The upright of a desk lamp carries the arm's hub and hides the wiring. Measured from its lower end, it sits for 16 mm in a 12.2 mm bore with a ledge beneath, and screws at the top into an M12 x 1 socket 11 mm long whose inner end is at 301.5 mm. A cord splice in a soft sleeve, 9.2 mm across and 30 long, must push into the lower end and stay there; two 1.9 mm leads run on to the top. Misuse bends the upright with 6.2 N m at the top and up to 10 N m where it leaves the bore, and it should not sway visibly when the lamp is adjusted. Indoor use, 20,000 a year.

A stock steel tube, 12 mm outside with a 9 mm bore, meets both ends without any change of diameter. The bore squeezes the splice's soft sleeve by 0.2 mm, enough to hold it.

Steel sways a third as much as aluminium of the same size. The weakest place is under the M12 x 1 thread, where about 0.9 mm of wall is left; 6.2 N m gives roughly 100 MPa there, well below mild steel's 235. The full wall at the foot sees about 86 MPa.

The tube is sawn and faced to 301.5 mm. A 0.6 mm chamfer starts the thread, and 0.4 mm chamfers at both ends of the bore keep sharp edges off the leads. It is powder coated, with thread and foot left bare for locking and bonding.

CAD program (CadQuery, mm):

```python
"""Post."""

import cadquery as cq

DEBURR = 0.4                        # where the leads enter a tube
LEAD = 0.6
BASE_T = 7.5
PAD_T = 0.5
COLLAR_H = 35
SEAT_DEPTH = 16
TUBE_D = 12
HUB_Z = 335
TUBE_BORE = 9
SOCKET_R = 6.5
BASE_TOP = PAD_T + BASE_T
POST_FOOT = BASE_TOP + COLLAR_H - SEAT_DEPTH
POST_L = HUB_Z - SOCKET_R - POST_FOOT

result = (
    cq.Workplane("XY")
    .circle(TUBE_D / 2)
    .extrude(POST_L)
    .faces(">Z")
    .edges()
    .chamfer(LEAD)
    .faces(">Z")
    .workplane()
    .hole(TUBE_BORE)
    # The edges of the bore at both ends
    .edges(cq.selectors.RadiusNthSelector(0))
    .chamfer(DEBURR)
)
```
